- Needed: the front cover of a spring can, 2,500 a year. It takes the springs' thrust and holds the guide of the rod that passes through.
- Datum: the can's front face, z = 0, z pointing forward along the rod.
- Can: 294 mm outside, with a mouth 254 mm across and 8 mm deep, and eight M10 threads on a 274 mm circle.
- Springs: three, nested. The outer one is 244 mm outside, the innermost 116 mm inside. Their front ends stand at z = 10 and push forward with 27.5 kN at most.
- Rod guide: a sleeve 80 mm across that goes in from the front and runs back inside the innermost spring. Its flange is 108 mm across and 6 mm thick, with its front at z = 74 and four M6 screws on a 94 mm circle. It must come out without releasing the springs.

The springs have to stay shut in when the guide is taken out, so the nose alone carries their thrust. It has a flat seat at z = 10, from the 80 mm bore outward. A recess of 248 mm leaves 2 mm round the outer spring and centres it.

The thrust reaches eight bolts, 27.5 / 8 = 3.4 kN each. The rim is 16 mm thick under their heads. From there the outside rises as a cone to 74 mm at the middle, so the metal is thickest where the span is longest. Ductile iron suits this bending, and sand casting gives the cone with little to machine.

Spigot and bore are turned. The spigot is 253.9 mm across and 4 mm long. The bore holds the guide over 57 mm of its length, and a socket sinks the guide's flange flush with the front.

CAD program (build123d, mm):

```python
"""Balancer nose."""

import math
from collections import namedtuple
from build123d import *

X, Y, Z = Vector(1, 0, 0), Vector(0, 1, 0), Vector(0, 0, 1)
LEAD_IN = 1.5
PITCH = {3: 0.5, 4: 0.7, 5: 0.8, 6: 1, 8: 1.25, 10: 1.5, 12: 1.75, 16: 2, 20: 1.5, 30: 2}
CLEAR = {4: 4.5, 5: 5.5, 6: 6.6, 8: 9, 10: 11, 12: 13.5, 16: 17.5, 20: 24}
RV_PILOT = 4
CAN_R = 147
CAN_Y = (-195, 290)
MOUTH_R, NOSE_BOLT_R, NOSE_Y = 127, 137, 364
GUIDE_D, GUIDE_FLANGE, GUIDE_SCREW_R, GUIDE_LENGTH = 80, (108, 6), 47, 274
NOSE_SEAT = 10
Holes = namedtuple("Holes", "name spots way d depth kind", defaults=["drill"])  # kind: drill, ream, tap, or spot for a flat floor
Seat = namedtuple("Seat", "name floor way d depth core fit", defaults=[0, False])  # core: the opening that is there before; a fit has a lead-in
Slot = namedtuple("Slot", "name start end way d depth")  # start and end lie on its floor


def polar(r, angle):
    return r * math.cos(math.radians(angle)), r * math.sin(math.radians(angle))


def spaced(count, first=0):
    return [first + 360 * k / count for k in range(count)]


def ring(centre, axis, r, angles):
    """Points round an axis: from +y toward +z about X, from +x toward +z about Y, from +x toward +y about Z."""
    u, v = (Y, Z) if axis == X else (X, Z) if axis == Y else (X, Y)
    return [Vector(centre) + u * polar(r, a)[0] + v * polar(r, a)[1] for a in angles]


def frame(origin, way, x_dir=None):
    return Location(Plane(origin=origin, x_dir=x_dir, z_dir=way))


def lead_in(seat):
    return seat.fit * (LEAD_IN if seat.d > 100 and seat.depth > RV_PILOT else 0.8)


def named(*features):
    return {f.name: f for f in features}


NOSE_H = NOSE_Y - CAN_Y[1]
GUIDE_Z = (NOSE_H - GUIDE_LENGTH, NOSE_H - GUIDE_FLANGE[1])  # its rear end, and the underside of its flange
NOSE_CUTS = named(
    Holes("guide screws", ring(Z * GUIDE_Z[1], Z, GUIDE_SCREW_R, spaced(4, 45)), Z, 6, 13, "tap"),
    Holes("bolt seats", ring((0, 0, 60), Z, NOSE_BOLT_R, spaced(8, 22.5)), Z, 22, 44, "spot"),
    Holes("bolts", ring((0, 0, 16), Z, NOSE_BOLT_R, spaced(8, 22.5)), Z, CLEAR[10], -16),
)


def rounded(corners):
    """A face through corners (u, v) or (u, v, radius)."""
    spots, pairs = [Vector(c[0], c[1]) for c in corners], []
    for k, (corner, spot) in enumerate(zip(corners, spots)):
        r = corner[2] if len(corner) > 2 else 0
        a, b = (spots[k - 1] - spot).normalized(), (spots[(k + 1) % len(spots)] - spot).normalized()
        half = math.radians(a.get_angle(b)) / 2
        pairs.append((spot + a * (r / math.tan(half)), spot + (a + b).normalized() * (r / math.sin(half) - r), spot + b * (r / math.tan(half))) if r else (spot,))
    return joined(pairs)


def belt(circles, grow=0):
    """A face whose edge runs anticlockwise round circles (u, v, radius); a negative radius is a hollow."""
    circles = [(Vector(u, v), r + grow) for u, v, r in circles]
    normals = [math.degrees(math.atan2((d - c).Y, (d - c).X) - math.acos((r - s) / (d - c).length)) for (c, r), (d, s) in zip(circles, circles[1:] + circles[:1])]
    arcs = []
    for k, (centre, r) in enumerate(circles):
        sweep = (normals[k] - normals[k - 1]) % 360 - 360 * (r < 0)
        arcs.append(tuple(centre + Vector(polar(r, normals[k - 1] + sweep * part)) for part in (0, 0.5, 1)))
    return joined(arcs)


def joined(arcs):
    """A face of three-point arcs and single points, with straight lines between them."""
    edges = []
    for arc, after in zip(arcs, arcs[1:] + arcs[:1]):
        if len(arc) == 3:
            edges.append(Edge.make_three_point_arc(*arc))
        if (after[0] - arc[-1]).length > 1e-6:
            edges.append(Edge.make_line(arc[-1], after[0]))
    face = Face(Wire(edges))
    return face if face.normal_at().Z > 0 else -face


def on(axis, level, face):
    """A sketch laid across an axis: (y, z) across X, (x, z) across Y, (x, y) across Z."""
    return Pos(axis * level) * ((Plane.YZ if axis == X else Plane.XZ if axis == Y else Plane.XY) * face)


def prism(face, axis, start, end, edge=0):
    """The sketch extruded from start to end, with the edge of its end face rounded."""
    solid = Solid.extrude(on(axis, start, face), axis * (end - start))
    return softened(solid, axis * (end - start), edge)


def softened(solid, way, r):
    return solid.fillet(r, solid.faces().sort_by(Axis((0, 0, 0), way))[-1].outer_wire().edges()) if r else solid


def spun(profile, origin=(0, 0, 0), way=Z):
    """A body of revolution from corners (radius, height) or (radius, height, fillet)."""
    return frame(origin, way) * Solid.revolve(Plane.XZ * rounded(profile), 360, Axis.Z)


def cut(*tools):
    add(list(tools), mode=Mode.SUBTRACT)


def tap_drill(d):
    return {8: 6.8, 12: 10.2}.get(d, d - PITCH[d])


def machine(features):
    """Takes the seats, slots and holes out of the part that is being built."""
    holes = []
    for f in features.values():
        if isinstance(f, Seat):
            r, mouth = f.d / 2, f.depth + 0.5
            rim = [(r, f.depth - lead_in(f)), (r + (lead_in(f) + 0.5) * math.tan(math.radians(30)), mouth)] if f.fit else [(r, mouth)]
            cut(spun([(0, 0), (r, 0), *rim, (0, mouth)], f.floor, f.way))
        elif isinstance(f, Slot):
            run = Vector(f.end) - Vector(f.start)
            cut(frame(f.start, f.way, run) * prism(belt([(0, 0, f.d / 2), (run.length, 0, f.d / 2)]), Z, 0, f.depth + 0.5))
        else:
            r, deep = f.d / 2, abs(f.depth) + 0.5 * (f.depth < 0)
            profile = [(0, 0.5), (r, 0.5), (r, -deep), (0, -deep)]
            if f.depth > 0 and f.kind in ("tap", "ream"):
                core, past = (tap_drill(f.d) / 2, 3 * PITCH[f.d]) if f.kind == "tap" else (r - 0.04, 1)
                profile[3:] = [(core, -deep), (core, -deep - past), (0, -deep - past - core * math.tan(math.radians(31)))]
            elif f.depth > 0 and f.kind == "drill":
                profile[3] = (0, -deep - r * math.tan(math.radians(31)))
            tools = [spun(profile, spot, f.way) for spot in f.spots]
            cut(*tools) if f.kind == "spot" else holes.extend(tools)
    if holes:
        cut(*holes)


NOSE_CONE = [(CAN_R - 0.5, 18, 6), (98, NOSE_H - 2, 14), (60, NOSE_H)]
NOSE_SOCKET = [(GUIDE_FLANGE[0] / 2 + 1, NOSE_H), (GUIDE_FLANGE[0] / 2 + 1, GUIDE_Z[1]), (GUIDE_D / 2 + 1, GUIDE_Z[1]), (GUIDE_D / 2, GUIDE_Z[1] - 1)]
NOSE_RECESS = [(124, NOSE_SEAT), (124, -3), (124.5, -4)]  # centres the outer spring
NOSE_SPIGOT = [(MOUTH_R - 0.55, -4), (MOUTH_R - 0.05, -3.5), (MOUTH_R - 0.05, 0), (CAN_R, 0)]
profile = [*NOSE_SPIGOT, *NOSE_CONE, *NOSE_SOCKET, (GUIDE_D / 2, NOSE_SEAT), *NOSE_RECESS]
features = NOSE_CUTS

with BuildPart() as piece:
    with BuildSketch(Plane.XZ):
        add(rounded(profile))
    revolve(axis=Axis.Z)
    machine(features or {})

result = piece.part
```
